Water must not get under the plastic cover where the power lead enters a servo motor's flat aluminium side (IP65). The cover's footprint is 25.6 mm long and 24 wide; from the middle of its front edge, the datum, its two screw feet, 5.4 mm across, stand at 13.7 along and 8.4 to either side, and hold its 1.6 mm wide rim 0.8 mm off the metal. At the front the lead's rubber grommet also rests here, 3.1 mm deep from the edge. Inside, an earth washer 6 mm across sits midway between the feet, and the wires pass into the motor through a 6.8 mm bush at 20.4. The cover's two M3 screws go in with threadlocker, because their tapped holes break through the wall into the motor. One is used in each of 5,000 motors a year.

A flat joint with a fixed gap needs only flat rubber. The part is cut from 1 mm NBR sheet with a steel-rule die, which costs far less than a mould. The cover's feet stop it at 0.8 mm, so the rubber is squeezed by 20% however hard the screws are turned.

The strip is 1.6 mm wide under the rim and 3.1 mm in front, where it also carries the grommet. At each screw it turns inward and passes inside the foot. The screw holes then lie outside the seal, and water that runs down a screw cannot pass straight under the cover. It could still follow the thread through the wall into the motor, and from there reach the wires' bush. The gasket cannot stop that: the threadlocker on both screws must, and without it the joint does not hold IP65. The notches are 5.8 mm wide, 0.2 mm clear of the feet all round.

Between the two inward bends the window is still 7.8 mm wide, which leaves 0.9 mm on each side of the earth washer, so the washer bites through the paint into metal and not on rubber.

The model, in build123d:

```python
"""Power gasket. It passes inside the screws, and is wider in front, under the grommet."""

from math import copysign
from build123d import *

POWER_COVER_AT = 65.3
POWER_COVER = (25.6, 24, 12.8)
COVER_WALL = 1.6
COVER_EDGE_R = 0.6
POWER_SCREW_AT = 79
POWER_SCREW_SPAN = 16.8
GASKET_T = 1
FOOT_D = 5.4
GROMMET_FLANGE = 1.5
POWER_SCREW_SPOTS = [(POWER_SCREW_AT - POWER_COVER_AT, side * POWER_SCREW_SPAN / 2) for side in (-1, 1)]


def open_to_sides(spots, d):
    """A slot of width d from each screw out through the cover's side."""
    with BuildSketch() as slots:
        with Locations(*[(x, y + copysign(d / 2, y)) for x, y in spots]):
            SlotCenterToCenter(d, d, rotation=90)
    return slots.sketch


length, width, _ = POWER_COVER
front = COVER_WALL + GROMMET_FLANGE
with BuildPart() as gasket:
    with BuildSketch():
        RectangleRounded(length, width, COVER_EDGE_R, align=(Align.MIN, Align.CENTER))
        add(open_to_sides(POWER_SCREW_SPOTS, FOOT_D + 0.4), mode=Mode.SUBTRACT)
        with BuildSketch(mode=Mode.SUBTRACT):
            with Locations((front, 0)):
                RectangleRounded(length - front - COVER_WALL, width - 2 * COVER_WALL, COVER_EDGE_R, align=(Align.MIN, Align.CENTER))
            add(open_to_sides(POWER_SCREW_SPOTS, FOOT_D + 0.4 + 2 * COVER_WALL), mode=Mode.SUBTRACT)
    extrude(amount=GASKET_T)

result = gasket.part
```
